A palm presses here with up to 200 N, in rain, sweat and sap, for an hour of quick strokes. The piece is the soft cover on the outer side of a polypropylene hedge-shear grip that is about 20 mm thick. It fills a recess 1.4 mm deep that wraps from one face round the back to the other, from 192 to 330 mm behind the tool's pivot. All distances from the pivot are measured along the handle, which is cranked by 10 degrees ahead of the grip.

The recess floor has six holes in three opposed pairs, 212, 258 and 305 mm behind the pivot. Each is 1.5 x 4 mm at the bottom, 3.7 mm from the grip's mid-plane, and widens outward by 10 degrees a side. They run through to the aluminium tang inside the grip and end in dimples 0.8 mm deep in it. They must end up closed. Yearly need: 40,000.

TPE is soft, grips when wet and can be moulded straight onto polypropylene as a second shot, so there is no gluing. The pad fills the 1.4 mm recess and stands 0.6 mm proud, 2 mm in all, so the palm rests on the soft material and not on the recess's rim.

The same shot runs down the six holes. It seals them, and the plugs key the pad to the grip against sideways rubbing.

The back is plain over a width of about 15 mm, but both faces beside it have a honeycomb of 5.7 mm cells, which gives wet skin or a glove edges to hold. Its grooves are 0.8 mm wide and only 0.4 mm deep, leaving 1.6 mm of material beneath. They run straight along the mould's opening direction, so the pad releases without side slides. The rows follow the curve of the grip's back.

The part in CadQuery (millimetres):

```python
"""Pad, drawn as if the handle were not cranked: pivot at the origin, grip toward -y, its mid-plane at z = 0."""

import cadquery as cq
from math import cos, degrees, radians, sin, sqrt

GRIP = [  # y, inner x, outer x, half the thickness
    (-134, 36.3, 55.5, 8.3), (-152, 39.2, 59.2, 8.3), (-170, 41.8, 62.3, 8.4), (-188, 44.3, 65.2, 8.6),
    (-204, 46.1, 67.2, 8.9), (-216, 46.7, 68.5, 9.2), (-225, 45.9, 69.4, 9.4), (-234, 45, 70.2, 9.6),
    (-243, 46.9, 70.9, 9.7), (-253, 47.7, 71.6, 9.8), (-266, 46.4, 72.2, 9.9), (-282, 43.6, 72.6, 10),
    (-300, 42.2, 72.3, 9.4), (-318, 42.8, 71.1, 8.3), (-334, 44.5, 69.5, 7.2), (-346, 47, 67.3, 6),
    (-354, 49.8, 64.5, 4.6), (-359, 52.8, 61.7, 2.8), (-361, 55.8, 58.8, 0.9)]
FULLNESS = 2.8  # of the section: 2 is an ellipse
PAD = [(80, -190, 0), (64.8, -192.3, 2), (54, -205, 9), (55.7, -221, 40), (52.5, -234, 7), (60, -250, 38), (54.5, -274, 100),
       (48, -290.5, 7), (68.3, -330, 2), (80, -332, 0)]
PAD_SUNK, PAD_PROUD = 1.4, 0.6
PINS = [(58.3, -212), (62, -258), (62, -305)]  # the grip's mould holds the tang here, in dimples; the pad fills the holes
PIN_W, PIN_L, PIN_H, PIN_TIP_Z, PIN_DRAFT = 1.5, 4, 8, 3.7, 10
CELL, GROOVE_W, GROOVE_DEPTH = 5.7, 0.8, 0.4  # honeycomb
COMB_AT, COMB_R, COMB_ROWS, COMB_CELLS, COMB_START = (67, -280), 600, 7, 13, -3.6  # its rows follow the back of the grip


def outline(corners):
    """A face through corners (x, y) or (x, y, radius)."""
    face = cq.Face.makeFromWires(cq.Wire.makePolygon([cq.Vector(*c[:2]) for c in corners], close=True))
    for x, y, *radius in corners:
        if any(radius):
            corner = min(face.Vertices(), key=lambda v: (v.Center() - cq.Vector(x, y)).Length)
            face = face.fillet2D(radius[0], [corner])
    return face


def support_pins():
    return (
        cq.Workplane("XY", origin=(0, 0, PIN_TIP_Z))
        .pushPoints(PINS)
        .slot2D(PIN_L, PIN_W, 90)
        .extrude(PIN_H, taper=-PIN_DRAFT)
        .mirror("XY", union=True)
    )


def grip_form(grow=0):
    """The smooth body of the grip; grown or shrunk, the stretch of it that bears the pad."""
    sections = []
    for y, inner, outer, half in GRIP[2:-3] if grow else GRIP:
        points = []
        for angle in range(0, 361, 30):
            u, v = -cos(radians(angle)), -sin(radians(angle))
            size = (abs(u) ** FULLNESS + abs(v) ** FULLNESS) ** (1 / FULLNESS)
            points.append(cq.Vector((inner + outer) / 2 + u / size * ((outer - inner) / 2 + grow), y, v / size * (half + grow)))
        edge = cq.Edge.makeSpline(points, tangents=[cq.Vector(0, 0, points[1].z)] * 2, parameters=list(range(13)), scale=False)
        sections.append(cq.Wire.assembleEdges([edge]))
    return cq.Workplane(obj=cq.Solid.makeLoft(sections))


def pad_zone():
    face = outline(PAD).moved(cq.Location(cq.Vector(0, 0, -20)))
    return cq.Workplane(obj=cq.Solid.extrudeLinear(face, cq.Vector(0, 0, 40)))


def hexagon(across_flats):
    """The closed corner points of a hexagon with flats towards -x and +x."""
    r = across_flats / 2 / cos(radians(30))
    points = [(r * cos(radians(a)), r * sin(radians(a))) for a in range(30, 390, 60)]
    return points + points[:1]


def pad_outside():
    """The pad with its honeycomb, still solid."""
    step = degrees(CELL * sqrt(3) / COMB_R)
    cells = [cq.Location(cq.Vector(COMB_AT[0] - COMB_R, COMB_AT[1], 0))
             * cq.Location(cq.Vector(0, 0, 0), cq.Vector(0, 0, 1), COMB_START + (k + row % 2 / 2) * step)
             * cq.Location(cq.Vector(COMB_R - row * CELL / 2, 0, 0))
             for row in range(COMB_ROWS) for k in range(COMB_CELLS - row % 2)]
    zone = outline(PAD)
    cells = [c for c in cells if zone.distance(cq.Vertex.makeVertex(*c.toTuple()[0])) < CELL / 2]
    comb = (
        cq.Sketch()
        .push(cells)
        .polygon(hexagon(CELL + GROOVE_W))
        .clean()
        .push(cells)
        .polygon(hexagon(CELL - GROOVE_W), mode="s")
        .clean()
        .reset()
    )
    grooves = (
        cq.Workplane("XY", origin=(0, 0, -15))
        .placeSketch(comb)
        .extrude(30)
        .cut(grip_form(PAD_PROUD - GROOVE_DEPTH))
    )
    return grip_form(PAD_PROUD).intersect(pad_zone()).cut(grooves)


result = (
    pad_outside()
    .cut(grip_form(-PAD_SUNK))
    .union(support_pins().intersect(grip_form(-PAD_SUNK / 2)))
)
```
